- Hangs a refrigerator's displacers from its scotch yoke, and slides through a gas seal. Distances run down from the yoke's lower face.
- Yoke: a blind seat, 6 mm across and 5.3 mm deep. A second rod stands above the yoke on the same axis, in its own bush.
- Fixed bush: 8.02 mm bore, 15 mm long, its middle at 42.5 mm at mid stroke. A filled PTFE seal for an 8 mm rod follows at 60 mm.
- Displacer cap: 8.02 mm bore. A 3 mm pin crosses it at 111.5 mm, and a plate closes it at 116 mm.
- Motion: 25 mm stroke at 72 rpm for 10,000 hours.
- Loads: 400 N along the rod, and 50 N sideways at the bush, from the crank's offset push.
- Dry helium, no oil; up to 1.3 MPa across the seal.
- Build rate: 600 a year.

The seal rubs 50 mm of rod each turn: 0.05 m x 43 million turns = 2,150 km. That calls for a hard, smooth surface without oil. I turn the rod from 420 stainless, harden it with the yoke, and grind it in line with the upper rod, so that both run free in their bushes.

- **Diameter, 7.98 mm.** It has 0.04 mm of play in the bush.
- **Tenon, 5.95 x 5 mm.** It leaves 0.05 mm for braze and stops short of the seat's floor, so the shoulder beds on the yoke. It is the weakest section: 50 N x 42.5 mm / 20.7 mm³ = 103 MPa in bending at mid stroke, plus 14 MPa from the 400 N. Hardened 420 yields above 1,000 MPa.
- **Length, 116 mm below the shoulder.** The rod fills the cap's bore and ends at the plate.
- **Cross hole, 3.1 mm, 4.5 mm from the end.** The pin slides through; 26 mm² of rod remains there, at 15 MPa.
- **0.5 mm end chamfer.** It leads the rod through bush and seal. The cross hole follows it through both, and sharp edges there could shave the PTFE. So they are rounded to 0.3 mm after grinding, before the rod goes in.

The part in build123d (millimetres):

```python
"""Lower rod, drawn upside down: z = 0 is the yoke's lower face, and +z runs down to the displacer cap."""

from math import cos, radians, sin
from build123d import *

SNUG = 0.05
SLIP = 0.1
EDGE = 0.5
BREAK = 0.3
Z_BASE = 359
Z_WARM = 353
Z_FLOOR_1 = 206
THROW = 12.5
END_GAP = 1
Z_CAP = Z_WARM - END_GAP - THROW
Z_LARGE = Z_FLOOR_1 + END_GAP + THROW
CAP_T = 2.5
SEAL_W = 3.5
CAP_SPIGOT = 11
CAP_HUB = (16, 9)
CAP_BAND = 6.5
PIN_D = 3
LARGE_L = Z_CAP - CAP_T - SEAL_W - Z_LARGE
Z_HUB = Z_LARGE + LARGE_L - CAP_SPIGOT - CAP_BAND - CAP_HUB[1]
PLATE_T = 29
Z_CASE = Z_BASE + PLATE_T
HEAD_H = 107
Z_MOTOR = Z_CASE + HEAD_H / 2
YOKE_H = 37
ROD_SEAT = (6, 5.3)
ROD_D = 7.98
ROD_TENON = (ROD_SEAT[0] - SNUG, 5)
LOWER_ROD_L = Z_MOTOR - YOKE_H / 2 - Z_HUB


def polar(radius, angle):
    return radius * cos(radians(angle)), radius * sin(radians(angle))


CENTRE = [(0, 0)]


def turned(*steps, z=0, mode=Mode.ADD):
    """Round steps along +z, each (diameter, length) or a cone (diameter, end diameter, length)."""
    points = [(0, z)]
    for *diameters, length in steps:
        points += [(diameters[0] / 2, z), (diameters[-1] / 2, z + length)]
        z += length
    with BuildSketch(Plane.XZ) as half:
        Polygon(*dict.fromkeys(points), (0, z), align=None)
    revolve(half.sketch, Axis.Z, mode=mode)


def led_in(d, length, edge=EDGE):
    """A step that starts with a chamfer."""
    return (d - 2 * edge, d, edge), (d, length - edge)


def led_out(d, length, edge=EDGE):
    """A step that ends in a chamfer."""
    return (d, length - edge), (d, d - 2 * edge, edge)


def holes(face, places, *steps):
    """Stepped holes into a face, each step (diameter, depth from the face)."""
    with Locations(*[face.location * Pos(*place) for place in places]):
        for d, depth in steps:
            Cylinder(d / 2, depth, align=(Align.CENTER, Align.CENTER, Align.MAX), mode=Mode.SUBTRACT)


def flank(radius, angle, z):
    """A face that looks outward from the z axis."""
    return Plane((*polar(radius, angle), z), (0, 0, 1), (*polar(1, angle), 0))


def rod(length, stock=0):
    with BuildPart() as p:
        turned(*led_in(*ROD_TENON), *led_out(ROD_D + 2 * stock, length, EDGE + stock), z=-ROD_TENON[1])
    return p.part


with BuildPart() as p:
    add(rod(LOWER_ROD_L))
    holes(flank(ROD_D, 90, LOWER_ROD_L - CAP_HUB[1] / 2), CENTRE, (PIN_D + SLIP, 2 * ROD_D))  # starts and ends clear of the rod
    fillet(p.edges().filter_by(GeomType.BSPLINE), BREAK)  # the hole's two mouths, rounded after grinding to spare the bush and seal

result = p.part
```
